The load of a robot joint bolts to this rotating piece, and a thin gear cup drives it from behind. Stations are measured forward from the face that the cup is clamped to.

- Cup: boss Ø32 x 2.5, bore Ø16 H6, backed by a 3 mm ring of bore Ø16.1. It must run true within 0.01 mm. Eight M5 screws on Ø24 stand 6.5 proud of the boss. Two Ø3 x 8 dowels on Ø27, opposite each other and each midway between two screws, clock it.
- Bearing: 40 crossed rollers, Ø5 x 4.8, on Ø64.2 at 10.5. The fixed outer ring has a bore of Ø65.2 there, and Ø54 up to station 4.
- Lip seal for a Ø59 shaft, from 18.2 to 23.2.
- Driven link: face at 24, spigot Ø24 up to 5 long, six M6 on Ø45 with up to 10 mm of thread.
- Peak torque 56 N m, tilting moment 145 N m. Grease must not leak through.
- Needed: 1,200 a year.

This piece is flange and bearing ring at once. Making it in one saves a fit between link and rollers, and it has to be 100Cr6, turned, with the raceway hardened and ground.

A solid spigot of Ø16.01 centres the cup. It is 5.2 mm long, so it also guides the backing ring but ends 0.3 mm inside it. Ground together with the raceway, it runs true within 0.008 mm.

The front recess steps from Ø24 to Ø22 and Ø19 and stops 11 mm deep. That leaves a 13 mm floor, so the M5 holes from behind end blind and no grease gets out. The dowel holes are blind too.

Behind the rollers the outside drops to Ø50, which gives 2 mm of room in the fixed ring's throat. In front it tapers from Ø63.2 to the Ø59 seal land, whose chamfered front edge leads the lip on. At peak torque each M6 screw sees 56 / (6 x 0.0225) = 415 N.

The part in CadQuery (millimetres):

```python
"""Output flange 20. The inner ring of the cross roller bearing, which the load is bolted to.

The part's z = 0 is the face that the cup is clamped to. The stations in SIZES and Gearhead count from
the housing's mounting face instead, which lies 3 mm behind it: take 3 off them to get the brief's.
"""

import math
import cadquery as cq

SIZES = dict(  # name=(size 20, size 14)
    # Housing
    square_t=(10, 8),
    neck_l=(4, 3.5),
    # Nose and cross roller bearing
    nose_z=(26.5, 19.5),
    race_z=(13.5, 9),
    race_d=(64.2, 41),                   # pitch circle of the rollers
    roller_d=(5, 3.5),
    race_land=(6.5, 5),                  # from the middle of the raceway to the nose's rear lip
    seal=((59, 67, 5), (40, 50, 4)),     # shaft, bore, width; the slim one of size 20 is moulded to order
    # Output flange
    face_z=(27, 21),
    output_circle=(45, 30),
    output_thread=((6, 10), (4, 7)),     # thread and its depth
    output_angle=(14, 40),
    recess=(((24, 5), (22, 8), (19, 11)), ((14, 5), (12, 7))),  # diameter and depth of each step; the first is H7
    heel_d=(50, 32),
    # Strain wave gear
    band_l=(11, 9.5),
    cup_l=(28, 23.5),
    boss_t=(2.5, 2.4),
    boss_bore=(16, 8),
    plate_t=(3, 3),
    cup_screw=((5, 12), (4, 12)),        # their friction carries 150 and 44 N m
    cup_screws=(8, 6),
    cup_circle=(24, 15),
    dowel_d=(3, 2),
    dowel_l=(8, 6),
    dowel_circle=(27, 17),
)
EDGE, LEAD = 0.5, 0.3                    # chamfers of outer edges, and of hidden ends and mouths
SNUG = 0.01                              # what the loading plug, and the spigots that centre the gear, are larger than their bores
OUTPUT_HOLES = 6
THREAD_EDGE = 0.25                       # countersink of the output's threads
CUP_DOWELS = 2                           # hardened, ISO 8734
RACE_GAP = 0.5                           # from the rollers' pitch circle to either ring
RACE_RELIEF = (1, 0.2)                   # width and depth of the grinding relief in a raceway's corner
SEAL_SUNK = 0.3
SPIGOT_SHORT = 0.3
RING_GAP = 0.8                           # between the output flange and the nose's rear lip
DRILL_POINT = 140
THREADS = {2.5: (0.45, 2.05), 3: (0.5, 2.5), 4: (0.7, 3.3), 5: (0.8, 4.2), 6: (1, 5)}
PITCH, TAP_DRILL = ({m: row[k] for m, row in THREADS.items()} for k in range(2))


class Gearhead:
    """One column of SIZES, and the stations that follow from it."""

    def __init__(self, column):
        size = {name: pair[column] for name, pair in SIZES.items()}
        self.nose_z = size["nose_z"]
        self.race_z = size["race_z"]
        self.race_d = size["race_d"]
        self.roller_d = size["roller_d"]
        self.race_land = size["race_land"]
        self.seal = size["seal"]
        self.face_z = size["face_z"]
        self.output_circle = size["output_circle"]
        self.output_thread = size["output_thread"]
        self.output_angle = size["output_angle"]
        self.recess = size["recess"]
        self.heel_d = size["heel_d"]
        self.boss_t = size["boss_t"]
        self.boss_bore = size["boss_bore"]
        self.plate_t = size["plate_t"]
        self.cup_screw = size["cup_screw"]
        self.cup_screws = size["cup_screws"]
        self.cup_circle = size["cup_circle"]
        self.dowel_d = size["dowel_d"]
        self.dowel_l = size["dowel_l"]
        self.dowel_circle = size["dowel_circle"]
        self.band_z = -size["square_t"] - size["neck_l"]
        self.adapter_z = self.band_z - size["band_l"]
        self.cup_z = self.adapter_z + size["cup_l"]


LARGE = Gearhead(0)


def chamfered(corners):
    """(radius, z) points of a closed half section from its corners (diameter, z) or (diameter, z, chamfer)."""
    plain, points = [(c[0] / 2, c[1]) for c in corners], []
    for k, (corner, here) in enumerate(zip(corners, plain)):
        if len(corner) == 2:
            points.append(here)
            continue
        for other in (plain[k - 1], plain[(k + 1) % len(plain)]):
            share = corner[2] / math.dist(here, other)
            points.append((here[0] + (other[0] - here[0]) * share, here[1] + (other[1] - here[1]) * share))
    return points


def half_section(corners):
    return cq.Workplane("XZ").polyline(chamfered(corners)).close()


def point_length(d):
    return d / 2 / math.tan(math.radians(DRILL_POINT / 2))


def drilled(d, depth):
    """The room of a blind hole below z = 0."""
    section = half_section([(0, -depth - point_length(d)), (d, -depth), (d, 0), (0, 0)])
    return section.revolve(360, (0, 0, 0), (0, 1, 0))


def tap_depths(m, screw_in):
    """How deep the tap and the drill go for a screw that enters so far."""
    tap = round(screw_in + 1.5 * PITCH[m] + 0.1, 1)
    return tap, round(tap + 2 * PITCH[m], 1)


def tapped(m, screw_in):
    """The room of a blind tapped hole below z = 0."""
    (tap, drill), core = tap_depths(m, screw_in), TAP_DRILL[m]
    section = half_section([(0, -drill - point_length(core)), (core, -drill), (core, -tap), (m, -tap), (m, 0), (0, 0)])
    return section.revolve(360, (0, 0, 0), (0, 1, 0))


def vee(g, side):
    """Corners of a 90 degree raceway about z = 0, rear to front: side 1 in the nose, -1 in the output flange."""
    reach, (width, depth) = g.roller_d / math.sqrt(2), RACE_RELIEF
    land, corner = g.race_d + 2 * side * RACE_GAP, g.race_d + 2 * side * (reach - width / 2)
    floor = g.race_d + 2 * side * (reach + depth)
    half = [(land, reach - RACE_GAP), (corner, width / 2), (floor, width / 2)]
    return [(d, -z) for d, z in half] + half[::-1]


def shifted(corners, dz):
    return [(c[0], c[1] + dz, *c[2:]) for c in corners]


def output_flange_section(g):
    """z = 0 is the face that the cup is clamped to; the spigot on it centres the cup."""
    front, race, land_d = g.face_z - g.cup_z, g.race_z - g.cup_z, g.race_d - 2 * RACE_GAP
    heel, seal_d = race - g.race_land + RING_GAP, g.seal[0]
    shoulder = g.nose_z - SEAL_SUNK - g.seal[2] - g.cup_z
    outside = [(g.heel_d, 0, LEAD), (g.heel_d, heel, EDGE), (land_d, heel, LEAD), *shifted(vee(g, -1), race)]
    if land_d > seal_d:
        outside += [(land_d, shoulder - (land_d - seal_d) / 2), (seal_d, shoulder)]
    recess, top = [], front
    for d, depth in g.recess:
        recess += [(d, top, LEAD), (d, front - depth)]
        top = front - depth
    spigot, end = g.boss_bore + SNUG, SPIGOT_SHORT - g.boss_t - g.plate_t
    return [*outside, (seal_d, front, EDGE), *recess, (0, top), (0, end), (spigot, end, EDGE), (spigot, 0)]


def cup_screw_in(g):
    return g.cup_screw[1] - g.plate_t - g.boss_t


def output_screw_in(g):
    m, depth = g.output_thread
    return depth - 1.5 * PITCH[m]


def dowel_depth(g):
    return g.dowel_l - g.boss_t + 1.2


def dowel_angle(g):
    return 180 / g.cup_screws


g = LARGE

m = g.output_thread[0]
output_hole = tapped(m, output_screw_in(g)).val()
cup_hole = tapped(g.cup_screw[0], cup_screw_in(g)).rotate((0, 0, 0), (1, 0, 0), 180).val()
dowel_hole = drilled(g.dowel_d, dowel_depth(g)).rotate((0, 0, 0), (1, 0, 0), 180).val()

flange = half_section(output_flange_section(g)).revolve(360, (0, 0, 0), (0, 1, 0))
flange = (
    flange.copyWorkplane(cq.Workplane("XY", origin=(0, 0, g.face_z - g.cup_z)))
    .polarArray(g.output_circle / 2, g.output_angle, 360, OUTPUT_HOLES)
    .cutEach(lambda loc: output_hole.moved(loc), True)
    .polarArray(g.output_circle / 2, g.output_angle, 360, OUTPUT_HOLES)
    .cskHole(m, m + 2 * THREAD_EDGE, 90, depth=1)
)
flange = (
    flange.copyWorkplane(cq.Workplane("XY"))
    .polarArray(g.cup_circle / 2, 0, 360, g.cup_screws)
    .cutEach(lambda loc: cup_hole.moved(loc), True)
    .polarArray(g.dowel_circle / 2, dowel_angle(g), 360, CUP_DOWELS)
    .cutEach(lambda loc: dowel_hole.moved(loc), True)
)

result = flange
```
